- Keeps two ball bearings apart inside a belt idler pulley.
- Bearings: type 6000, 10 × 26 × 8 mm. Their inner rings are about 15 mm outside and stand still; the outer rings turn with the pulley.
- The outer rings rest against both sides of a lip in the pulley, 6 mm wide with a 23 mm bore.
- A fixed pin of 9.98 mm passes through both bearings and this part.
- The stack is not clamped: it has 0.5 mm of end play, so only light side forces reach this part.
- The fitter drops it in between the two bearings, then pushes the pin through.
- Indoors, dry. 600 a year.

The length follows from the pulley: 6 mm, the same as the lip, so the inner rings stand level with the outer ones and the balls carry no side load from the spacer.

What is left to choose is the ring's section. An outside of 13 mm bears on the inner rings only and stays clear of the turning outer rings. The 10.1 mm bore slides over the pin with 0.12 mm of play, as the bearings do the centring.

Side forces are light, so strength doesn't matter and easy cutting does. The ring is turned from 11SMnPb30 bar and blackened against rust. Chamfers of 0.3 mm round the outside keep burrs off the bearing faces.

The part in build123d (millimetres):

```python
"""Idler spacer."""

from build123d import *

STANDING = (Align.CENTER, Align.CENTER, Align.MIN)
RING_EDGE = 0.3
IDLER_BEARING = (10, 26, 8)  # 6000-2RS with C3 clearance, part of which the tight seat takes up
IDLER_SPACER_L = 6
COLLAR_D = 13
COLLAR_BORE = IDLER_BEARING[0] + 0.1
outside = COLLAR_D
bore = COLLAR_BORE
length = IDLER_SPACER_L
edge = RING_EDGE

with BuildPart() as part:
    Cylinder(outside / 2, length, align=STANDING)
    if edge:
        chamfer(part.edges().filter_by(GeomType.CIRCLE), edge)
    Hole(bore / 2)

result = part.part
```
